Three identical panels close the two ends of a vanity's drawer case and divide its middle, 900 a year.

- Each fills an opening 445 mm long and 298 mm high, framed by posts and rails.
- The frame has a groove all round, 10.2 mm wide and 5 mm deep, except at the middle panel's front edge. There the top 125 mm has no groove, as an apron crosses the post; its back lies 5 mm beyond the opening, level with the groove's bottom. The grooves end round at the corners, where the frame's joints are.
- On the case ends one face shows, set back in the frame, and takes a raised border. That face must run into the groove without a step.
- The panels keep the case from racking. The middle one also gets up to 1,000 N from the rail above.
- The room is damp, and the panel must not swell and push the frame apart.

To brace the frame, the panel has to be glued in wherever there's a groove, and that rules out solid wood, which would swell across its grain. I use 12 mm plywood, routed to 454 x 307 mm, so it enters each groove by 4.5 mm and keeps 0.5 mm at the bottom.

Sheet thickness varies too much for a 10.2 mm groove. A rebate along the rim cuts the tongue to 10 mm. It's taken from one face only, so the show face stays flat into the groove and the panel is machined in one setting.

The tongue's corners are cut off by 9.5 mm to clear the round groove ends. A 1 mm chamfer along its four sides helps it start. Along the top, the glued tongue carries 1,000 N at about 0.28 MPa, with 4.5 mm of glue on its flat face and 3.5 mm on the chamfered one.

The part in CadQuery (millimetres):

```python
"""Cross panel."""

import cadquery as cq

DEPTH = 545  # over the posts
POST = 50
BAY_H = 298
SHORT = DEPTH - 2 * POST  # between the posts
ROOM, GROOVE = 1, 5  # room in the length of what lies between two joints
PANEL_T = 12
PANEL_TONGUE, LEAD_IN = 10, 1  # routed to size, whatever the sheet's thickness

width = SHORT
height = BAY_H
thickness = PANEL_T
groove = PANEL_TONGUE

result = (
    cq.Workplane("XY")
    .box(width + 2 * GROOVE - ROOM, height + 2 * GROOVE - ROOM, groove)
    .edges("|Z")
    .chamfer(2 * GROOVE - ROOM / 2)
    .faces(">Z")
    .edges("<X or >X or <Y or >Y")
    .chamfer(LEAD_IN)
    .faces(">Z")
    .workplane()
    .rect(width - ROOM, height - ROOM)
    .extrude(thickness - groove)
)
```
